Please design the body of a small Luer stopcock: it holds a turning plug and joins two lines. We need 200,000 a year.

Heights are from the body's foot; the ports share one axis at 8.1 mm.

- Plug, from above: conical stem, 7.24 mm at the ports, 1° included, widening upward. It seals from 5.6 to 10.6 mm with 0.04 mm squeeze; above that it needs backing against side pushes. Its collar, 8.9 mm across, rests at 14.6 mm. Its foot has spring barbs, 7.1 mm across, with flat tops at 1.95 mm and a 6.3 mm groove above, up to 2.4 mm; from there the stem widens to 7.1 mm at 5 mm. Allow 0.15 mm lift. Passage 2 mm.
- One end: female Luer lock, ISO 594-1/-2, mouth 4.270 to 4.315 mm.
- Other end: male slip, tip 3.925 to 3.990 mm. A locking ring takes a 4.3 mm neck, 10 to 11 mm behind the tip.

Length 40 mm at most. Duty: 3.4 bar at 22 °C only, 25 N and 100 N mm at the joints, toluene, ethanol, dilute acids, 121 °C steam.

Toluene, acid and steam together point to PVDF. The tapers, thread and undercut at this volume point to injection moulding, with side slides for the two Luer ends.

The seat is 7.2 mm at the ports, 0.04 mm under the stem, and follows its 1° cone, which also frees the core. The 9 mm barrel leaves 0.9 mm of wall to act as the spring. Above the seal the bore opens to clear the stem by 0.04 mm on diameter, close enough to back it. A chamfer to 7.8 mm leads the plug in.

Near the foot a ramp narrows to a 6.5 mm land. Its ledge at 2.1 mm gives the 0.15 mm lift and catches 0.3 mm of barb a side; the recess below is 7.3 mm, so the barbs can spring out.

The socket is 9.5 mm deep, so a syringe tip wedges before it reaches the floor, which slopes into the port hole. The male hole narrows inward to 1.83 mm for draft. The barrel is drafted both ways from the ports, where the mould parts.

CAD program (CadQuery, mm):

```python
"""Body."""

from math import radians, tan
import cadquery as cq

length = 33.3
draft_angle = 0.5
slope = tan(radians(draft_angle))
barrel_d = 9  # at the ports, drafted from there to both rims
barrel_h = 14.6
rim_r = 0.3
port_z = 8.1
port_blend = 0.3
corner_r = 0.2
entry_d = 7.8
entry_l = 0.8  # each lead-in, into the journal and into the seat
journal_play = 0.04  # on the diameter; the journal backs the seal against a side load on the handle
seal_h = 5  # the band that seals, centred on the ports
seat_d = 7.2  # at the ports
ramp_z = 3.2
land_z = 2.4
ledge_z = 2.1
land_d = 6.5
foot_d = 7.3
passage_d = 2
luer_taper = 0.06
female_x = -14.5
mouth_d = 4.29  # 4.270 to 4.315
mouth_r = 0.5  # lead-in
socket_depth = 9.5
funnel_l = 1  # the socket's floor slopes into the port hole
tube_d = 5.8  # also the male port's boss
flange_d = 6.7
flange_l = 2.2
thread_d = 7.8
thread_lead = 5
thread_starts = 2
thread_crest = 0.65
thread_flank = 25  # degrees
thread_top = 0.55  # from the mouth to where a start crosses the top
male_x = female_x + length
tip_d = 3.96  # 3.925 to 3.990
tip_r = 0.3
tip_bore = 2.1
cone_l = 9.8
cone_x = male_x - cone_l
shoulder_l = 0.2
neck_d = 4.3
boss_x = 7.6
boss_r = 0.4
squeeze = 0.04  # the seal: stem over seat, on the diameter; bodies and plugs are gauged and paired to within 0.01 of it
seal_hi = port_z + seal_h / 2


def seat_r(z):
    """Radius of the conical seat at height z."""
    return seat_d / 2 + slope * (z - port_z)


def stem_r(z):
    """Radius of the stem's cone at height z."""
    return seat_r(z) + squeeze / 2


def nearest(x, y):
    """Selects the sketch's corner next to a point."""
    return cq.selectors.NearestToPointSelector((x, y, 0))


def lock_thread():
    """One start of the lock thread, along Z from the mouth, cut off at both faces of the flange."""
    deep = (thread_d - tube_d) / 2
    start = thread_top - thread_lead / 2
    crest = thread_crest / 2
    root = crest + deep * tan(radians(thread_flank))
    path = cq.Wire.makeHelix(thread_lead, thread_lead, thread_d / 2, center=cq.Vector(0, 0, start))
    thread = (
        cq.Workplane("XZ")
        .polyline([(tube_d / 2, start - root), (thread_d / 2, start - crest),
                   (thread_d / 2, start + crest), (tube_d / 2, start + root)])
        .close()
        .sweep(path, isFrenet=True)
    )
    return thread.intersect(cq.Workplane("XY").box(2 * thread_d, 2 * thread_d, flange_l, centered=(True, True, False)))


def bore():
    """The room for the plug."""
    journal = [(stem_r(z) + journal_play / 2, z) for z in (seal_hi + entry_l, barrel_h - entry_l)]
    return (
        cq.Workplane("XZ")
        .polyline([(0, 0), (foot_d / 2 + slope * ledge_z, 0), (foot_d / 2, ledge_z), (land_d / 2, ledge_z), (land_d / 2, land_z),
                   (seat_r(ramp_z), ramp_z), (seat_r(seal_hi), seal_hi), *journal, (entry_d / 2, barrel_h), (0, barrel_h)])
        .close()
        .revolve(360, (0, 0, 0), (0, 1, 0))
    )


def port_holes():
    """The female socket with its lead-in, its hole into the seat, and the hole through the male port."""
    floor_x = female_x + socket_depth
    hole_x = floor_x + funnel_l
    section = (
        cq.Sketch()
        .polygon([(female_x - 1, 0), (male_x, 0), (male_x, tip_bore / 2), (0, tip_bore / 2 - slope * male_x),
                  (0, passage_d / 2), (hole_x, passage_d / 2 - slope * hole_x), (floor_x, (mouth_d - luer_taper * socket_depth) / 2),
                  (female_x, mouth_d / 2), (female_x, tube_d / 2), (female_x - 1, tube_d / 2), (female_x - 1, 0)])
        .vertices(nearest(female_x, mouth_d / 2) + nearest(floor_x, mouth_d / 2) + nearest(hole_x, passage_d / 2))
        .fillet(mouth_r)
        .reset()
    )
    return cq.Workplane("XZ", origin=(0, 0, port_z)).placeSketch(section).revolve(360, (0, 0, 0), (1, 0, 0))


r, flange_x = barrel_d / 2, female_x + flange_l

# barrel
barrel = (
    cq.Sketch()
    .polygon([(0, 0), (r - slope * port_z, 0), (r, port_z), (r - slope * (barrel_h - port_z), barrel_h), (0, barrel_h), (0, 0)])
    .vertices(nearest(r, 0) + nearest(r, barrel_h))
    .fillet(rim_r)
    .reset()
)
body = cq.Workplane("XZ").placeSketch(barrel).revolve(360, (0, 0, 0), (0, 1, 0))

# male cone, shoulder, neck, boss, female tube and flange
ports = (
    cq.Sketch()
    .polygon([(female_x, 0), (male_x, 0), (male_x, tip_d / 2), (cone_x, (tip_d + luer_taper * cone_l) / 2),
              (cone_x - shoulder_l, neck_d / 2), (boss_x, neck_d / 2), (boss_x, tube_d / 2),
              (flange_x, tube_d / 2), (flange_x, flange_d / 2), (female_x, flange_d / 2), (female_x, 0)])
    .vertices(nearest(male_x, tip_d / 2))
    .fillet(tip_r)
    .reset()
    .vertices(nearest(boss_x, tube_d / 2))
    .fillet(boss_r)
    .reset()
    .vertices(nearest(boss_x, neck_d / 2) + nearest(flange_x, tube_d / 2))
    .fillet(corner_r)
    .reset()
)
body = body.union(cq.Workplane("XZ", origin=(0, 0, port_z)).placeSketch(ports).revolve(360, (0, 0, 0), (1, 0, 0)))
body = body.edges("%BSPLINE").fillet(port_blend)

# two-start lock thread
threads = (
    cq.Workplane(cq.Plane(origin=(female_x, 0, port_z), xDir=(0, 0, 1), normal=(1, 0, 0)))
    .polarArray(0, 0, 360, thread_starts)
    .eachpoint(lock_thread().val(), useLocalCoordinates=True)
)
body = body.union(threads)

result = body.cut(bore()).cut(port_holes())
```
